- Carries the turning latch on the outer face of an incubator's glass door.
- Datum: the knob's axis; x toward the pane's middle, y up, mm.
- Pane: 5 mm toughened glass, flat, not to be drilled here; its edge is at x = -40.
- Stud, 6 mm, on the axis, and a stop pin, 5 mm, 13 from the axis and 45° below +x. Both stand square on this part for good.
- Knob and tongue turn on the stud. Two screws join them from the glass side, with 4.2 mm heads, 13 from the axis at 60° and 240° from +x when the knob is set for assembly.
- Load: a catch presses the tongue toward the pane with 30 N, 62 from the axis; up to 1 N m of torque.
- 180 °C dry heat, ethanol, damp air.
- Quantity: 1,500 a year.

Glass that can't be drilled leaves bonding, so the part is mainly a bonding face: a flat 2 mm plate of 304, 67 × 54 mm, with about 3,200 mm² of contact. Its straight side lies flush with the pane's edge, as near the catch as it can get, and the other end is round.

The 30 N act 53 mm from the plate's middle. On a section modulus of about 30,000 mm³ at the round end that is 0.05 MPa of peel, very little for an adhesive.

Heat asks more of the bond. 304 grows by about 17 and glass by 9 millionths per kelvin, so from 20 to 180 °C the plate's corners, some 40 mm from its middle, move 0.05 mm over the pane. In a thin layer of rigid epoxy that means tens of MPa of shear, enough to crack the bond or chip the glass. The adhesive is therefore a two-part silicone for at least 200 °C, in a layer 0.3 mm thick, which shears by only a sixth of its thickness. It must be a two-part one, as air can't reach the middle of the plate to cure it.

Laser cutting makes the outline and all holes in one step. Holes of 6.2 and 5.2 mm locate stud and pin for welding, after which all three are passivated together. Two 5 mm holes let the screw heads through, so the latch is complete before the plate is bonded and the pane then covers the screws.

CAD program (CadQuery, mm):

```python
"""Latch plate."""

import math

import cadquery as cq

GLASS_W = 556
KNOB_X = -238
KNOB_UP = 30
KNOB_TURN = 90
KNOB_PINS = 13
LATCH_R = 27
LATCH_T = 2
STUD_D = 6
STOP_D = 5

STOP_PIN = (
    KNOB_PINS * math.cos(math.radians(-KNOB_TURN / 2)),
    KNOB_PINS * math.sin(math.radians(-KNOB_TURN / 2)),
)

edge = -GLASS_W / 2 - KNOB_X
plate = (
    cq.Workplane("XY")
    .moveTo(0, -LATCH_R)
    .threePointArc((LATCH_R, 0), (0, LATCH_R))
    .lineTo(edge, LATCH_R)
    .lineTo(edge, -LATCH_R)
    .close()
    .extrude(LATCH_T)
    .edges("|Z and <X")
    .fillet(4)
)
plate = plate.faces(">Z").workplane(origin=(0, 0, 0)).hole(STUD_D + 0.2)
plate = (
    plate.faces(">Z")
    .workplane(origin=(0, 0, 0))
    .pushPoints([STOP_PIN])
    .hole(STOP_D + 0.2)
)
plate = (
    plate.faces(">Z")
    .workplane(origin=(0, 0, 0))
    .polarArray(KNOB_PINS, 90 - KNOB_UP, 360, 2)
    .hole(5)  # for the knob's screws
)

result = plate
```
